- Streamlined front of a survey drone, over the battery. It carries no battery load.
- Datum: x from the centreline, y aft from the wing's leading edge, z from the ground.
- Rear: a glued-on rim at y -112, 158 wide, z 118 to 272. Its two cheeks, at x 75 to 79, reach 5 mm into the nose.
- Front: an air-data cone, 41 across, at y -318 and z 198, with a spigot 20 across and 12 long. A hose runs aft from it.
- Inside: battery x ±35, from y -247 aft, z 165 to 217, on a tray from y -250.
- A hatch lifts off above a seat from z 220 at y -154 to z 225.5 at y -286. Magnets 6 x 3 lie in the seat at (0, -279) and (±63, -200).
- A 2.5 mm pressure tube enters each flank at y -264, z 205.
- Cooling air must enter low at the front.
- Mass counts. Grass, gravel, sun. 300 a year.

The nose only keeps its shape in the wind and takes knocks, so it is moulded in bead foam at 30 g/l. At 300 a year the mould pays.

The hollow widens all the way aft, so one core draws out through the rear. A slide forms the hatch's seat and leaves upward. The pressure tubes' cross holes are drilled afterwards in a jig, which saves two more slides.

The side walls are about 16 mm thick beside the rear hatch magnets, to hold their 6 mm pockets, and thin to about 10 mm at the rim. In front, 46 mm of foam backs the cone. A 20 mm hole through it seats the cone's spigot and lets the hose pass.

Air enters through a slot of 24 x 9 under the chin, with a notch ahead of it that leads the flow in. Two shallow recesses at the rear take the rim's cheeks.

CAD program (build123d, mm):

```python
"""Nose."""

import math
from functools import cache
from build123d import *

def sin(degrees):
    return math.sin(math.radians(degrees))


def cos(degrees):
    return math.cos(math.radians(degrees))


def plain(y, top, keel, half, roundness=0):
    """A hull row without a wing fairing."""
    return y, top, keel, half, half, top - 0.18 * (top - keel), top - 0.3 * (top - keel), roundness


RIM_Y = (-112, -100)
PITOT_Z = 198
CONE_Y = (-318, -340)
CONE_SPIGOT = (20, 12)
NIPPLE_D = 2.5
STATIC_Y = -264
STATIC_Z = 205
STATIC_X = (31, 57.7)
NOSE_ROWS = [plain(*row) for row in [(CONE_Y[0], 221, 175, 23, 1), (-309, 227, 167, 33, 0.85), (-294, 234, 158, 44, 0.7), (-274, 242, 149, 54, 0.55), (-250, 250, 141, 62, 0.42),
                                     (-225, 257, 134, 68, 0.3), (-198, 263, 127, 73, 0.2), (-170, 267.5, 122.5, 76, 0.11), (-140, 270.5, 119.5, 78, 0.04), (RIM_Y[0], 272.4, 118.1, 78.9, 0)]]
NOSE_ROOM = [plain(*row) for row in [(-272, 258, 158, 36, 0.4), (-261, 258, 154, 44, 0.38), (-248, 258, 150, 49, 0.34), (-232, 258, 145.5, 52.5, 0.28), (-214, 258, 140.5, 54.5, 0.21),
                                     (-195, 258, 136.5, 57, 0.16), (-175, 258.5, 133, 61.5, 0.12), (-154, 260, 131, 65, 0.08), (-132, 261, 129.5, 67.5, 0.04), (-108, 262.5, 128, 69, 0)]]
HATCH_SEAT, HATCH_CORNER = [(-148, 290), (-154, 220), (-286, 225.5), (-320, 243)], 28  # y, z
HATCH_MAGNETS, MAGNET = [(0, -279), (63, -200), (-63, -200)], (6, 3)
RIM_FLANGE = 1.6
RIM_CHEEK = ((75, 79.3), -117, (167, 201))
VENT_W = 24
INLET_Y = -281
INLET_Z = (158, 167)
CUT = Mode.SUBTRACT


def peg(diameter, start, end):
    way = Vector(end) - Vector(start)
    return Solid.make_cylinder(diameter / 2, way.length, Plane(start, z_dir=way))


def prism(points, plane, amount, radius=0, taper=0):
    """A polygon with rounded corners, extruded from a plane."""
    with BuildPart() as part:
        with BuildSketch(plane) as sketch:
            Polygon(*points, align=None)
            if radius:
                fillet(sketch.vertices(), radius)
        extrude(amount=abs(amount), dir=plane.z_dir * math.copysign(1, amount), taper=taper)
    return part.part


def corners(x, y):
    return [(x[0], y[0]), (x[1], y[0]), (x[1], y[1]), (x[0], y[1])]


def paired(shape):
    return [shape, shape.mirror(Plane.YZ)]


def hull_wire(y, top, keel, half, reach, upper, lower, roundness, whole):
    flare, crown, side = reach - half, top - upper, lower - keel
    bare = max(1 - flare / 75, 0)
    boxy = [(0, top), (0.35 * half, top - 0.01 * half), (0.68 * half, top - 0.1 * crown - 0.01 * half), (0.92 * half + 0.35 * flare, upper + 0.55 * bare * crown), (reach, upper), (reach, lower),
            (half + 0.15 * flare, lower - 0.15 * bare * side), (half, lower - 0.25 * side), (half, keel + 0.35 * side), (0.8 * half, keel + 0.07 * side), (0.35 * half, keel + 0.01 * half), (0, keel)]
    oval = [(0, 1), (0.116, 1), *((1.02 * sin(a), 1.02 * cos(a)) for a in range(20, 180, 20)), (0.116, -1), (0, -1)]
    poles = [(x + roundness * (u * half - x), y, z + roundness * ((top + keel + v * (top - keel)) / 2 - z)) for (x, z), (u, v) in zip(boxy, oval)]
    knots = [0] * 3 + list(range(10)) + [9] * 3
    back = Edge.make_bspline([(-x, y, z) for x, y, z in poles[::-1]], knots, 3) if whole else Edge.make_line(poles[-1], poles[0])
    return Wire([Edge.make_bspline(poles, knots, 3), back])


def hull(rows, whole=True):
    return Solid.make_loft([hull_wire(*row, whole) for row in rows])


@cache
def nose_skin():
    return hull(NOSE_ROWS)


@cache
def hatch_room():
    """All that lies above the hatch's seat."""
    with BuildPart() as room:
        with BuildSketch(Plane.YZ) as side:
            Polygon(*HATCH_SEAT, (HATCH_SEAT[-1][0], HATCH_SEAT[0][1]), align=None)
            fillet(side.vertices().sort_by(Axis.Y)[:2], HATCH_CORNER)
        extrude(amount=110, both=True)
    return room.part


def seat_z(y):
    (y0, z0), (y1, z1) = HATCH_SEAT[1:3]
    return z0 + (z1 - z0) * (y - y0) / (y1 - y0)


def magnet_pockets():
    return [peg(MAGNET[0], (x, y, seat_z(y) - MAGNET[1]), (x, y, seat_z(y) + MAGNET[1])) for x, y in HATCH_MAGNETS]


def rim_cheeks():
    x, front, z = RIM_CHEEK
    back = RIM_Y[0] + RIM_FLANGE
    return paired(prism([(back, z[0]), (front, z[0] + 3), (front, z[1] - 9), (back, z[1])], Plane.YZ.offset(x[0]), x[1] - x[0]))


@cache
def nose_cores():
    return [hull(NOSE_ROOM), peg(CONE_SPIGOT[0], (0, CONE_Y[0] - 5, PITOT_Z), (0, NOSE_ROOM[1][0], PITOT_Z)), *rim_cheeks(),
            prism(corners((-VENT_W / 2, VENT_W / 2), INLET_Z), Plane.XZ.offset(-INLET_Y), INLET_Y - NOSE_ROOM[2][0], 3)]


def nose_scoop():
    """The notch that leads air to the inlet."""
    return prism(corners((-VENT_W / 2 - 3, VENT_W / 2 + 3), (INLET_Z[0] - 15, INLET_Z[1] + 1)), Plane.XZ.offset(-INLET_Y), INLET_Y - CONE_Y[0], 3)


cutters = [hatch_room(), nose_scoop(), *nose_cores(), *magnet_pockets(), *paired(peg(NIPPLE_D, (STATIC_X[0], STATIC_Y, STATIC_Z), (70, STATIC_Y, STATIC_Z)))]
with BuildPart() as nose:
    add(nose_skin())
    add(cutters, mode=CUT)

result = nose.part
```
